Floor and side walls of a 5.3 kg pump controller, 2,000 a year, room air. Datum: x from centre, y from the rear edge, z from the floor's underside; mm.

- Outside 195 wide, 418 long; the cover meets the walls at z 94.5.
- Feet, M4: x ±70, y 45 and 390.
- Two heat sinks, 88 x 240, centred at (±46.5, 255): M4 from below on 80 x 160; located to 0.5. They stand on fins that run along y at 8.25 pitch, the middle two 4.125 either side of each sink's centre, with a 6 mm gap between fins.
- Wall screws, M4: z 87 at y 11.5, 140, 268.5, 397; z 32 at y 11.5; z 32 and 68 at y 407.5. Floor screw (72, 11.5).
- M3 seats at z 8: (-74, 58), (2, 58), and 124 x 30 about (25, 108).
- Upright M4 threads: (±86.5, 50), (-86.5, 37), (-66, 73), (-66, 125), (80, 64), (62, 64), (-12, 75), (-46, 70), (40, 75).

One folded channel gives floor and walls without a joint. It is aluminium 5052 sheet, 1.5 mm thick, which bends at an inside radius of one thickness and weighs about 0.6 kg. At 2,000 a year it is turret-punched and folded on a press brake, with no dedicated tool.

The walls are 94.3 mm high, 0.2 short of the seam, so the cover does not land on them.

Sheet this thin holds little more than two pitches of M4, so nothing is tapped. Screws pass 4.8 mm holes; the feet get 5.4 mm holes for pressed nuts, and the upright threads and raised seats get 4.0 and 4.2 mm holes for pressed studs and standoffs. The floor hole nearest a bend stays 5.4 mm clear of it.

Four pegs, 4.5 mm across, are half-sheared 0.8 mm up from the floor. Two stand between the sinks and one at the front end of each, all 0.25 mm off the sinks' faces. They place the sinks over their screw holes without a jig.

The model, in FreeCAD:

```python
"""Chassis, drawn upside down: the floor's underside is z = 0, the walls run towards -z, and x is reversed from the brief's.

SEAM_Z and the screw heights count from the table under the feet, 12 mm below the floor's underside.
"""

import math
import FreeCAD as App
import Part
from FreeCAD import Vector

WIDTH = 195
DEPTH = 418
SHEET, BEND_R = 1.5, 1.5
FOLD = SHEET + BEND_R
FOOT_H = 12
BOTTOM = FOOT_H
SEAM_Z, SEAM_GAP = 106.5, 0.4
M4_CLEAR = 4.8
STANDOFF_D = 4.2
CLINCH_HOLE = {3: 4.2, 4: 5.4}
SIDE_YS = [11.5 + 128.5 * i for i in range(4)]
RAIL_SCREW_Z = SEAM_Z - 7.5
FLANGE_SCREW_Z = 44
FRAME_SCREW_Y = 407.5
FRAME_SCREW_ZS = [FLANGE_SCREW_Z, 80]
FLOOR_SCREW = (72, SIDE_YS[0])
FEET = [(x, y) for x in (-70, 70) for y in (45, 390)]


def corners(w, h, at=(0, 0)):
    return [(at[0] + i * w / 2, at[1] + j * h / 2) for i, j in ((-1, -1), (1, -1), (1, 1), (-1, 1))]


# angle, edge, span, depth, holes
CHASSIS_FLANGES = [(a, WIDTH / 2, (0, DEPTH), SEAM_Z - SEAM_GAP / 2 - BOTTOM,
                    [(y, RAIL_SCREW_Z - BOTTOM) for y in SIDE_YS] + [(SIDE_YS[0], FLANGE_SCREW_Z - BOTTOM)]
                    + [(FRAME_SCREW_Y, z - BOTTOM) for z in FRAME_SCREW_ZS]) for a in (0, 180)]
SINK_L = 240
FIN_PITCH = 8.25
SUPPLY_AT, DRIVE_AT = (-46.5, 255), (46.5, 255)
SINK_FEET = corners(80, 160)
PEG_D, PEG_H = 4.5, 0.8  # half-sheared from the floor: the heat sinks are set against them
PEGS = [(0, SUPPLY_AT[1] + y) for y in (-100, 100)] + [(x + FIN_PITCH / 2, y + (SINK_L + PEG_D) / 2 + 0.25) for x, y in (SUPPLY_AT, DRIVE_AT)]
INTERFACE_SCREWS = [(-74, 58), (2, 58)]
FILTER_AT = (-66, 99)
FILTER_PITCH = 52
RESISTOR_AT = (25, 108)
RESISTOR_PITCH = (124, 30)
RESISTOR_SCREWS = corners(*RESISTOR_PITCH, RESISTOR_AT)
UNIT_STUDS = [(FILTER_AT[0], FILTER_AT[1] + i * FILTER_PITCH / 2) for i in (-1, 1)]
EARTH_STUDS = [(-86.5, 50), (86.5, 50), (-86.5, 37)]
TIE_POSTS = [(80, 64), (62, 64), (-12, 75), (-46, 70)]
DEFLECTOR_STUDS = [(40, 75), TIE_POSTS[2]]


def shifted(points, *origins):
    return [(x + at[0], y + at[1]) for at in origins for x, y in points]


def flange(angle, edge, span, depth, holes):
    """A flange folded down from a sheet whose outside is z = 0."""
    way = 1 if angle in (0, 270) else -1
    start, end = sorted(way * s for s in span)

    def at(x, z):
        return Vector(x, start, z)

    def bend(r):
        k = r * math.sqrt(0.5)
        x, z = edge - FOLD, -FOLD
        return Part.Arc(at(x, z + r), at(x + k, z + k), at(x + r, z)).toShape()

    profile = Part.Wire([
        bend(FOLD),
        Part.makeLine(at(edge, -FOLD), at(edge, -depth)),
        Part.makeLine(at(edge, -depth), at(edge - SHEET, -depth)),
        Part.makeLine(at(edge - SHEET, -depth), at(edge - SHEET, -FOLD)),
        bend(BEND_R),
        Part.makeLine(at(edge - FOLD, -SHEET), at(edge - FOLD, 0)),
    ])
    part = Part.Face(profile).extrude(Vector(0, end - start, 0))
    part = part.cut([Part.makeCylinder(M4_CLEAR / 2, FOLD, Vector(edge - FOLD, way * along, -down), Vector(1, 0, 0))
                     for along, down in holes])
    return part.rotated(Vector(0, 0, 0), Vector(0, 0, 1), angle)


def underside(points):
    return [(-x, y) for x, y in points]


FLOOR_HOLES = {M4_CLEAR: underside([FLOOR_SCREW] + shifted(SINK_FEET, SUPPLY_AT, DRIVE_AT)), CLINCH_HOLE[4]: underside(FEET),
               STANDOFF_D: underside(INTERFACE_SCREWS + RESISTOR_SCREWS),
               4: underside(EARTH_STUDS + UNIT_STUDS + TIE_POSTS + DEFLECTOR_STUDS[:1])}

floor = Part.makeBox(WIDTH - 2 * FOLD, DEPTH, SHEET, Vector(FOLD - WIDTH / 2, 0, -SHEET))
holes = [Part.makeCylinder(d / 2, SHEET, Vector(x, y, -SHEET)) for d, places in FLOOR_HOLES.items() for x, y in places]
dents = [Part.makeCylinder(PEG_D / 2, PEG_H, Vector(x, y, -PEG_H)) for x, y in underside(PEGS)]
pegs = [Part.makeCylinder(PEG_D / 2, PEG_H, Vector(x, y, -SHEET - PEG_H)) for x, y in underside(PEGS)]

part = floor.cut(holes + dents)
result = part.multiFuse([flange(*f) for f in CHASSIS_FLANGES] + pegs).removeSplitter()
Part.show(result)
```
